- This part closes a quadcopter's body from below: it holds four arm roots and carries the camera bay in front.
- Datum: craft centre, +y forward, all positions mirrored about x = 0.
- Arm roots lie flat on its top face. M3 screws from below at (±21.8, ±20.3) and (±6.9, ±10.1).
- Four 5 mm posts stand on it at (±12, 29.25) and (±12, 69), each held by an M3 screw from below.
- Two upright camera plates each drop a tab, 5 mm along y and 2 mm thick, into it from above at (±12, 61.5). Square tab corners must seat fully.
- Screws with 5.7 mm heads enter another plate from below at (±12, -29.25) and further back. The space below them, and all behind y = -30, must stay open.
- Load: at full thrust each arm pulls outward in the plate's plane with 304 N, at 34.5° to the x axis.
- Damp grass, knocks on landing.
- Under 20 g and about 1 euro; 5,000 a year.

The part is flat and the pull is in its plane, so sheet suits it. Two arms on one side pull 2 × 304 × cos 34.5° = 500 N across the centre line. About 30 mm of unbroken plate lies there between the rear fork and the first window. At 2.5 mm thick that gives about 7 MPa, which cheap phenolic laminate carries easily.

It is milled, with no die to pay for. Round lobes of 6.3 mm radius carry the outer arm screws. The rear edge forks inward between them, which keeps the space behind open. Windows in the nose take out weight.

The tab slots are 2.1 × 5.1 mm, 0.1 mm over the tab each way. A 1.2 mm wide relief across each end lets square corners seat although the cutter is round. A 0.6 mm lead-in on the top face guides the tab. The 3.2 mm screw holes have a 0.3 mm lead-in underneath, where the screws enter.

The part in CadQuery (millimetres):

```python
"""Lower plate."""

import math
import cadquery as cq

BOTTOM_T = 2.5
SIDE_T = 2
LEAD_IN = 0.3
M3_HOLE = 3.2
DIAGONAL = 315
DIAGONAL_ANGLE = 36.1  # from +x
ARM_ANGLE = 34.5  # from +x
OUTER_SCREW_X, INNER_SCREW_X = -128, -146
STANDOFF_X = 12
STANDOFF_NEAR_Y, STANDOFF_FAR_Y = 29.25, 69
RIM = 3.5  # from a standoff's axis to the plate's edge
HALF_W = STANDOFF_X + RIM
LOBE_R = 6.3
TAB_L = 5
TAB_PLAY = 0.1  # over the tab's length and over the sheet's measured thickness
SLOT_W, SLOT_L = SIDE_T + TAB_PLAY, TAB_L + TAB_PLAY
SLOT_LEAD_IN, SLOT_LEAD_R = 0.6, 1  # on the face that the tab enters
FRONT_TAB_Y = 61.5
RELIEF_W, RELIEF_L = 1.2, 4
LOWER_NOSE = [(0, 74.5, 50), (HALF_W, 72, 3), (HALF_W, 40, 32)]
LOWER_WAIST = (15.2, 3.7, 2.5)
LOWER_FORK = [(11.5, -23.7, 20), (0, -14.2, 2)]
LOWER_WINDOWS = [
    [(0, 15.6, 1.5), (5.7, 20.3, 2), (3.6, 24.9, 2), (0, 26, 3)],
    [(0, 44.5, 1.3), (6.6, 62, 3), (0, 67.3, 4)],
]
LOWER_SIDE_WINDOWS = [[(4.2, 32.3, 0.8), (4.2, 41, 2), (9.2, 52.5, 0.8), (9.2, 37.8, 2)]]


def polar(length, angle):
    """The vector of a length at an angle in radians from +x."""
    return cq.Vector(length * math.cos(angle), length * math.sin(angle), 0)


MOTOR = polar(DIAGONAL / 2, math.radians(DIAGONAL_ANGLE))


def pair(x, y):
    return [(x, y), (-x, y)]


def four(x, y):
    return pair(x, y) + pair(x, -y)


def from_arm(x):
    """Where a point of the front right arm's centre line lies in the craft."""
    point = MOTOR + polar(x, math.radians(ARM_ANGLE))
    return point.x, point.y


OUTER_SCREW, INNER_SCREW = from_arm(OUTER_SCREW_X), from_arm(INNER_SCREW_X)
OUTER_SCREWS, INNER_SCREWS = four(*OUTER_SCREW), four(*INNER_SCREW)
FRONT_STANDOFFS = pair(STANDOFF_X, STANDOFF_NEAR_Y) + pair(STANDOFF_X, STANDOFF_FAR_Y)
LOWER_TABS = pair(STANDOFF_X, FRONT_TAB_Y)


def flipped(corners):
    return [(-x, y, r) for x, y, r in reversed(corners)]


def whole(half):
    """A half outline and its mirror image across the centre line."""
    return half + flipped([corner for corner in half if corner[0]])


def lobe(before, centre, radius, after):
    """The corner between two others whose rounding is the given circle."""
    centre = cq.Vector(*centre)
    a, b = cq.Vector(*before[:2]) - centre, cq.Vector(*after[:2]) - centre
    way = -math.copysign(1, a.cross(b).z)
    n = polar(1, math.atan2(a.y, a.x) + way * math.acos(radius / a.Length))
    m = polar(1, math.atan2(b.y, b.x) - way * math.acos(radius / b.Length))
    corner = centre + (n + m) * (radius / (1 + n.dot(m)))
    return corner.x, corner.y, radius


def rounded(*outlines):
    """A workplane with a closed wire for each list of corners."""
    sketch = cq.Workplane("XY")
    for corners in outlines:
        for i, (x, y, r) in enumerate(corners):
            corner = cq.Vector(x, y)
            u = (cq.Vector(*corners[i - 1][:2]) - corner).normalized()
            v = (cq.Vector(*corners[(i + 1) % len(corners)][:2]) - corner).normalized()
            half = u.getAngle(v) / 2
            setback = r / math.tan(half)
            start, end = corner + u * setback, corner + v * setback
            middle = corner + (u + v).normalized() * (r / math.sin(half) - r)
            sketch = sketch.lineTo(start.x, start.y) if i else sketch.moveTo(start.x, start.y)
            sketch = sketch.threePointArc((middle.x, middle.y), (end.x, end.y))
        sketch = sketch.close()
    return sketch


def windows(on_centre, at_sides):
    return rounded(*map(whole, on_centre), *at_sides, *map(flipped, at_sides))


def tab_slots(places):
    """Slots for the side plates' tabs, relieved across both ends."""
    end = (SLOT_L - RELIEF_W) / 2
    return (
        cq.Workplane("XY")
        .pushPoints(places)
        .rect(SLOT_W, SLOT_L)
        .extrude(BOTTOM_T)
        .pushPoints([(x, y + dy) for x, y in places for dy in (-end, end)])
        .slot2D(RELIEF_L, RELIEF_W)
        .extrude(BOTTOM_T)
    )


def slot_lead_in():
    """The funnel at a tab slot's mouth, narrowing upward."""
    mouth = (
        cq.Sketch()
        .rect(SLOT_W + 2 * SLOT_LEAD_IN, SLOT_L + 2 * SLOT_LEAD_IN)
        .vertices()
        .fillet(SLOT_LEAD_R)
    )
    return cq.Workplane("XY").placeSketch(mouth).extrude(SLOT_LEAD_IN + LEAD_IN, taper=45)


def lower_outline():
    x, y = OUTER_SCREW
    front, rear = lobe(LOWER_NOSE[-1], (x, y), LOBE_R, LOWER_WAIST), lobe(LOWER_WAIST, (x, -y), LOBE_R, LOWER_FORK[0])
    return whole([*LOWER_NOSE, front, LOWER_WAIST, rear, *LOWER_FORK])


UNDERSIDE = cq.Plane(origin=(0, 0, 0), xDir=(-1, 0, 0), normal=(0, 0, -1))

funnel = slot_lead_in().rotate((0, 0, 0), (1, 0, 0), 180)
plate = (
    rounded(lower_outline())
    .extrude(BOTTOM_T)
    .cut(windows(LOWER_WINDOWS, LOWER_SIDE_WINDOWS).extrude(BOTTOM_T))
    .cut(tab_slots(LOWER_TABS))
)
for x, y in LOWER_TABS:
    plate = plate.cut(funnel.translate((x, y, BOTTOM_T)))
plate = (
    plate.copyWorkplane(cq.Workplane(UNDERSIDE))
    .pushPoints(OUTER_SCREWS + INNER_SCREWS + FRONT_STANDOFFS)
    .cskHole(M3_HOLE, M3_HOLE + 2 * LEAD_IN, 90)
)

result = plate
```
